Function: bolts a gearbox to its machine and holds the output bearing. Datum: the ring gear's front face, heights towards the output.
- Ring gear: outside 89.8, register 68 x 7 deep, M5 threads on a 76 circle at 0° and every 90°, a 4 mm pin at radius 38 and -15° standing 4 proud. Screws M5 x 30, 9.5 mm engaged.
- Machine: mounting face at 26, 90 mm square; M6 screws on a 76 square; 53 mm pilot, 4 high. Nothing else may stand above 26.
- Sealed bearing 25 x 47 x 12, from 16.5 to 28.5, fixed endways.
- Inside turns a 60 mm carrier up to 1.2 high, then a 31 mm shaft shoulder.
- Peak torque 189 N·m; 1,630 N radial at the bearing; 850 N axial towards the ring gear.
- Water jets. The channel is 91 mm wide. Yearly need: 1,500.

I turn this from sawn square 6061-T6 bar, mill and drill the flange, and anodise it. Spigot and bearing seat are cut in one chucking, because together they set the shaft's centre in the gear.

The bearing enters from the gear side and stops against a lip at the pilot's mouth, 44 mm in bore. A circlip groove behind it takes the 850 N. The seat is 46.99 mm for a light press.

The flange is 12.5 mm thick. Behind it the body drops to an 89.8 mm neck, which leaves room for M6 heads at the corners. The M5 screws sit in 12 mm recesses, 5.5 deep, so their 5 mm heads stay 0.5 under the mounting face. An O-ring groove on the 67.99 mm spigot keeps water out of the joint, and a 4 mm hole takes the pin.

CAD program (build123d, mm):

```python
"""Front housing."""

import math
from build123d import *

SQUARE = 90
CORNER_D = 123  # the square's corners are turned
BODY_D = SQUARE - 0.2  # the neck cleans up inside the flats
ARCH_R = 2  # round the square's corners
EDGE = 0.3  # broken edges
SEAM = 0.2  # chamfer where the housing meets the ring gear
LEAD = 0.5  # lead-in chamfers
REAR_H = 65
RING_H = 35
FRONT_H = 26
FLANGE_T = 12.5
PILOT_D, PILOT_H, PILOT_MOUTH = 53, 4, 1.2
MOUNT_D, MOUNT_PITCH = 6.5, 76
BEARING_GRIP = 0.01  # makes the bearing's seat about M7
CLOSE = 0.01  # play where it would move a gear off its centre
REGISTER_D = 68
SPIGOT_D, SPIGOT_L = REGISTER_D - CLOSE, 6.5  # enters ahead of the spring pin
ROOM_D = 62  # round the carrier
ORING_GROOVE_D, ORING_GROOVE_W, ORING_LAND = 65.7, 2, 1
M5, M6 = 5, 6
CLEARANCE = {M5: 5.5, M6: 6.6}
CASE_SCREWS, CASE_PCD = 4, 76
REAR_SCREW_ANGLE = -30  # of the screws in the ring gear's other face
CASE_GRIP = 20.5
FRONT_RECESS_D = 12
CASE_PIN_D = 4
CASE_PIN_HOLE_L = 5
CASE_PIN_ANGLE = REAR_SCREW_ANGLE / 2  # the ring gear fits either way up
OUT_BEARING = dict(bore=25, d=47, w=12, corner=0.6, ball=6.35, balls=10, seal=44)
FRONT_CLIP = dict(groove=49.5, slot=1.85, t=1.75, lug=6.4, back=4.4, hole=2.5, gap=7.3)
BEARING_SUNK = 1.5  # below the pilot's rim
PILOT_BORE, PILOT_LIP_T = 44, 0.8  # the pilot's mouth runs on as a lip over the output bearing's outer ring
# Heights from the gearbox's motor face, which lies 100 below the ring gear's front face; the part itself is drawn from the latter
RING_Z = REAR_H
FRONT_Z = RING_Z + RING_H
FACE_Z = FRONT_Z + FRONT_H
OUT_CLIP_Z = FACE_Z + PILOT_H - BEARING_SUNK
OUT_BEARING_Z = OUT_CLIP_Z - OUT_BEARING["w"]
ROOM_ROOF_Z = 110


def polar(radius, degrees):
    return radius * math.cos(math.radians(degrees)), radius * math.sin(math.radians(degrees))


def circle_of(count, diameter, start=0):
    """Evenly spaced points on a pitch circle."""
    return [polar(diameter / 2, start + k * 360 / count) for k in range(count)]


FRONT_HOLES = circle_of(CASE_SCREWS, CASE_PCD)
CASE_PIN_AT = polar(CASE_PCD / 2, CASE_PIN_ANGLE)
MOUNT_HOLES = circle_of(4, MOUNT_PITCH * math.sqrt(2), 45)


def chamfered(corners):
    """The points (diameter, z) of a turned outline; a third number chamfers that square corner."""
    points = []
    for k, (d, z, *size) in enumerate(corners):
        if not size:
            points.append((d, z))
            continue
        for other in (corners[k - 1], corners[(k + 1) % len(corners)]):
            share = size[0] / math.hypot((other[0] - d) / 2, other[1] - z)
            points.append((d + (other[0] - d) * share, z + (other[1] - z) * share))
    return points


def half_section(*corners):
    """The sketch that a turned piece is revolved from."""
    with BuildSketch(Plane.XZ) as section:
        with BuildLine():
            Polyline(*[(d / 2, z) for d, z in chamfered(corners)], close=True)
        make_face()
    return section.sketch


def square_outline():
    """The square with its turned and blended corners."""
    with BuildSketch() as outline:
        Rectangle(SQUARE, SQUARE)
        Circle(CORNER_D / 2, mode=Mode.INTERSECT)
        fillet(outline.vertices(), ARCH_R)
    return outline.sketch


def spigot(face, way):
    """The corners of a housing's spigot and O-ring groove, from its root to its bore."""
    near, far, end = (face + way * h for h in (ORING_LAND, ORING_LAND + ORING_GROOVE_W, SPIGOT_L))
    return [(SPIGOT_D, face), (SPIGOT_D, near), (ORING_GROOVE_D, near), (ORING_GROOVE_D, far), (SPIGOT_D, far), (SPIGOT_D, end, LEAD), (ROOM_D, end, EDGE)]


def groove(d, clip, z):
    """The corners of a circlip's or O-ring's groove in the diameter d, going up from z."""
    return [(d, z), (clip["groove"], z), (clip["groove"], z + clip["slot"]), (d, z + clip["slot"])]


def pin_hole(depth):
    """A spring pin's chamfered hole, from z = 0 along +z."""
    with BuildPart() as hole:
        revolve(half_section((0, 0), (CASE_PIN_D + 2 * EDGE, 0), (CASE_PIN_D, EDGE), (CASE_PIN_D, depth), (0, depth)), Axis.Z)
    return hole.part


seat_d, rim_z, under_z = OUT_BEARING["d"] - BEARING_GRIP, FRONT_H + PILOT_H, FRONT_H - FLANGE_T
roof_z, clip_z, lip_z = ROOM_ROOF_Z - FRONT_Z, OUT_BEARING_Z - FRONT_CLIP["slot"] - FRONT_Z, rim_z - BEARING_SUNK
clocking = pin_hole(CASE_PIN_HOLE_L)
with BuildPart() as housing:
    # Flange
    with BuildSketch(Plane.XY.offset(under_z)):
        add(square_outline())
        Circle(PILOT_D / 2, mode=Mode.SUBTRACT)
    extrude(amount=FLANGE_T)
    chamfer(housing.faces().sort_by(Axis.Z)[-1].outer_wire().edges(), EDGE)
    # Neck, spigot, bearing seat and pilot
    revolve(half_section(
        (PILOT_D, rim_z, EDGE), (PILOT_D, under_z), (BODY_D, under_z), (BODY_D, 0, SEAM), *spigot(0, -1), (ROOM_D, roof_z), (seat_d, roof_z, LEAD),
        *groove(seat_d, FRONT_CLIP, clip_z), (seat_d, lip_z), (PILOT_BORE, lip_z), (PILOT_BORE, lip_z + PILOT_LIP_T), (seat_d + 2 * PILOT_MOUTH, rim_z)), Axis.Z)
    with Locations((0, 0, FRONT_H)):
        with Locations(*MOUNT_HOLES):
            CounterSinkHole(MOUNT_D / 2, MOUNT_D / 2 + EDGE, counter_sink_angle=90)
        with Locations(*FRONT_HOLES):
            CounterBoreHole(CLEARANCE[M5] / 2, FRONT_RECESS_D / 2, FRONT_H - CASE_GRIP)
    with Locations(CASE_PIN_AT):
        add(clocking, mode=Mode.SUBTRACT)

result = housing.part
```
